The rear motors of a six-rotor model aircraft each stand on an arm that lies on a long wedge. With the root end as datum, M3 screws square to the arm pass right through it at 5, 40 and 106 mm, and the support ends just past the last. The screw at 5 mm is steel and runs in a 6 mm sleeve standing in the wedge, 8.9 mm tall above the arm's underside, over which the arm is lowered. The motor's axis is at 177.5 mm. Its foot has M3 threads 19 mm apart along the arm and, between them, a 6 mm clip projecting 0.8 mm and a shaft end projecting 2.2 mm. Full thrust is 3 N upward. Insulated leads lie loose against the arm, and two arms are needed a year.

Past the last screw the motor has a lever of 71.5 mm, so the moment is 3 x 71.5 = 215 N mm. In 10 x 10 x 1 mm aluminium tube with a 3.2 mm hole through both walls that gives 3 MPa. Stock tube sawn to 191 mm is ample, and its flat faces seat wedge and motor directly.

The bottom wall has three 6.2 mm holes: one admits the sleeve at the root, two let the motor screws and a driver in from below. A 7 mm hole in the top wall clears the motor's clip.

Leads rub on the arm and the sleeve has to find its hole, so these four large holes are countersunk by 0.25 mm. Both sawn ends are chamfered by the same amount, outside and inside.

The model, in FreeCAD:

```python
"""Long arm."""

import FreeCAD as App
import Part
from FreeCAD import Vector

M3_CLEAR = 3.2
TUBE = 10
TUBE_WALL = 1
ROOT_SCREW, OUTER_SCREW, TAIL_SCREW, MOTOR_FROM_TIP = 5, 40, 106, 13.5
ACCESS_D = 6.2
EDGE_BREAK = 0.25  # round the long arm's sawn ends and large holes; the shorter arms are tumbled
RELIEF_D = 7  # clears the motor's E-clip

LENGTH = 191
SCREWS = (ROOT_SCREW, OUTER_SCREW, TAIL_SCREW)  # steel at the root, the others nylon
MOUNT_LONG = 19


def motor_screws(length):
    return [length - MOTOR_FROM_TIP + way * MOUNT_LONG / 2 for way in (-1, 1)]


def large_holes(length):
    """(distance, height, d): the crush sleeve and the motor screws go in through the bottom wall, the motor's E-clip through the top one."""
    return [(s, 0, ACCESS_D) for s in (ROOT_SCREW, *motor_screws(length))] + [(length - MOTOR_FROM_TIP, TUBE, RELIEF_D)]


bore = TUBE - 2 * TUBE_WALL
tube = Part.makeBox(LENGTH, TUBE, TUBE, Vector(0, -TUBE / 2, 0))
tube = tube.cut(Part.makeBox(LENGTH, bore, bore, Vector(0, -bore / 2, TUBE_WALL)))

end_edges = [e for e in tube.Edges if e.BoundBox.XLength < 0.01]
tube = tube.makeChamfer(EDGE_BREAK, end_edges)

for s in (*SCREWS, *motor_screws(LENGTH)):
    tube = tube.cut(Part.makeCylinder(M3_CLEAR / 2, TUBE, Vector(s, 0, 0)))

for s, z, d in large_holes(LENGTH):
    start = Vector(s, 0, z)
    inward = Vector(0, 0, -1 if z else 1)
    tube = tube.cut(Part.makeCylinder(d / 2, TUBE / 2, start, inward))
    tube = tube.cut(Part.makeCone(d / 2 + EDGE_BREAK, d / 2, EDGE_BREAK, start, inward))

result = tube
Part.show(result)
```
